Three distance sensors, each a barrel 8 mm across and 16 mm long, look out of the front of a robot's skirt to find stair edges, and this part aims them. The skirt is 2.5 mm thick and has a round-ended window of 102 x 32 mm; a 2.5 mm cover panel, curved to a radius of 1,150 mm, must lie flush in it, with 10 mm holes at its centre and 28 mm to each side. Measured from a line square to the panel's face, all beams dip 32°, the outer two turn 45° outwards, and stray light must not pass between them; 150 a year, indoors, with no load beyond the weight of the sensors and the panel.

Three bores in a small block, the outer two at compound angles, would each need their own set-up on a machine, so the holder is printed, in black resin that keeps stray light down.

It is also the ledge for the cover panel. At 120 x 36 mm it laps the window by 9 mm at the ends and 2 mm above and below, and is bonded to the skirt from inside. Its front follows the curves of skirt and panel, less a thin glue line, so the panel comes out flush.

Each beam has a 4 mm bore, which opens to 8.2 mm at a shoulder 10 mm behind the middle of the panel's wall. The sensor is pushed in from behind until it meets the shoulder and is bonded there, so depth and angle need no adjustment. The block ends 17 mm behind the panel's face, where the bores are open for the leads.

The part in FreeCAD (millimetres):

```python
"""Floor sensor holder. It laps the skirt's window from inside, and is the ledge on which the sensor panel lies"""

import math
import FreeCAD as App
import Part
from FreeCAD import Vector


def sin(degrees):
    return math.sin(math.radians(degrees))


def cos(degrees):
    return math.cos(math.radians(degrees))


PLATE = 4.76
DECK_T = 6.35
WALL = 2.5  # formed ABS shells
BOND = 0.1  # glue line
CHASSIS_Z, POST_L, SKIRT_STANDOFF = 100, 82, 30
CHASSIS_TOP = CHASSIS_Z + PLATE
DECK_Z = CHASSIS_TOP + POST_L
DECK_TOP = DECK_Z + DECK_T
BASE_HALF_W, BASE_HALF_L, BASE_FULL = 263, 276, 2.7  # at the skirt's top; 2 would be an ellipse
SKIRT_Z0, SKIRT_Z1, SKIRT_FLARE, SKIRT_EDGE_R = 72, DECK_TOP + SKIRT_STANDOFF + WALL, 6, 14
ARC_Z = 180
PANEL = (102, 32)
PANEL_PITCH = 28
PANEL_CURVE_R = 1150
PANEL_HOLES = [(-PANEL_PITCH, 0), (PANEL_PITCH, 0), (0, 0)]
PANEL_HOLDER, PANEL_DEPTH = (120, 36, 4), 17  # width, height and corner radius; depth from the panel's face
BEAM_DIP = 32
BEAM_SPREAD = 45
BEAM_D = 4
FLOOR_SENSOR_D = 8
FLOOR_SENSOR_BACK = 10


def oval(half_w, half_l, full, z, count=48):
    """Points round a superellipse, from the back."""
    points = []
    for k in range(count):
        turn = 90 + 360 * k / count
        turn += 6 * sin(4 * turn)
        r = (abs(cos(turn)) ** full + abs(sin(turn)) ** full) ** (-1 / full)
        points.append(Vector(half_w * r * cos(turn), half_l * r * sin(turn), z))
    return points


def closed_curve(points):
    curve = Part.BSplineCurve()
    curve.interpolate(Points=points, PeriodicFlag=True, Parameters=[float(k) for k in range(len(points) + 1)])
    return Part.Wire([curve.toShape()])


def inner_rings(rings, wall):
    """A wall inside the given rings; the last lies by wall under theirs."""
    inner = []
    for i, ring in enumerate(rings):
        below, above, row = rings[max(i - 1, 0)], rings[min(i + 1, len(rings) - 1)], []
        for k, point in enumerate(ring):
            rising = (above[k] - below[k]).normalize()
            along = ring[(k + 1) % len(ring)] - ring[k - 1]
            inside = point - along.cross(rising).normalize() * wall
            if i == 0:
                inside = inside + rising * ((point.z - inside.z) / rising.z)
            if i == len(rings) - 1:
                inside = inside + rising * ((point.z - wall - inside.z) / max(rising.z, 0.2))
                inside.z = point.z - wall
            row.append(inside)
        inner.append(row)
    return inner[:1] + [row for row in inner[1:] if min(p.z for p in row) > rings[0][0].z + wall / 4]


def skirt_flare(z):
    return SKIRT_FLARE * (SKIRT_Z1 - z) / (SKIRT_Z1 - SKIRT_Z0)


def base_ring(grow, z):
    return oval(BASE_HALF_W + grow, BASE_HALF_L + grow, BASE_FULL, z)


def skirt_room(wall):
    """The room inside the skirt, which rises from an open rim to a flat top."""
    shoulder = SKIRT_Z1 - SKIRT_EDGE_R
    side = [base_ring(skirt_flare(z), z) for z in (shoulder + (SKIRT_Z0 - shoulder) * (k / 12) ** 2 for k in range(12, 0, -1))]
    edge = [base_ring(skirt_flare(shoulder) - SKIRT_EDGE_R * (1 - cos(turn)), shoulder + SKIRT_EDGE_R * sin(turn)) for turn in range(0, 91, 10)]
    return Part.makeLoft([closed_curve(ring) for ring in inner_rings(side + edge, wall)], True, False, False, 8)


def skirt_spot(z, offset):
    """The placement that touches the skirt's front, moved outwards by offset."""
    tilt = math.degrees(math.atan2(SKIRT_Z1 - SKIRT_Z0, SKIRT_FLARE))
    rotation = App.Rotation(Vector(1, 0, 0), tilt)
    origin = Vector(0, -(BASE_HALF_L + skirt_flare(z)), z)
    return App.Placement(origin + rotation.multVec(Vector(0, 0, offset)), rotation)


def behind_panel(depth):
    """All that lies deeper than this behind the sensor panel's face, which touches z = 0."""
    return Part.makeCylinder(PANEL_CURVE_R - depth, 2 * PANEL[0], Vector(0, -PANEL[0], -PANEL_CURVE_R), Vector(0, 1, 0))


def beams():
    """The placements at which the floor sensors' beams pass the middle of the sensor panel's wall."""
    placements = []
    for x, y in PANEL_HOLES:
        spread = BEAM_SPREAD * x / PANEL_PITCH
        rotation = App.Rotation(Vector(0, 1, 0), spread) * App.Rotation(Vector(1, 0, 0), BEAM_DIP)
        placements.append(App.Placement(Vector(x, y, -WALL / 2), rotation))
    return placements


def pin(placement, d, z0, z1):
    """A cylinder for a hole, from z0 to z1 along the placement's axis."""
    cylinder = Part.makeCylinder(d / 2, z1 - z0, Vector(0, 0, z0))
    return cylinder.transformed(placement.toMatrix())


width, height, corner_r = PANEL_HOLDER
holder = Part.makeBox(width, height, PANEL_DEPTH, Vector(-width / 2, -height / 2, -PANEL_DEPTH))
corners = [e for e in holder.Edges if e.BoundBox.ZLength > PANEL_DEPTH / 2]
holder = holder.makeFillet(corner_r, corners)
holder = holder.common(behind_panel(WALL + 2 * BOND))
holder = holder.common(skirt_room(WALL).transformed(skirt_spot(ARC_Z, BOND).inverse().toMatrix()))
for beam in beams():  # each sensor is bonded in against a shoulder
    holder = holder.cut(pin(beam, BEAM_D, -2 * FLOOR_SENSOR_BACK, BEAM_D))
    holder = holder.cut(pin(beam, FLOOR_SENSOR_D + 2 * BOND, -2 * PANEL_DEPTH, -FLOOR_SENSOR_BACK))

result = holder.removeSplitter()
Part.show(result)
```
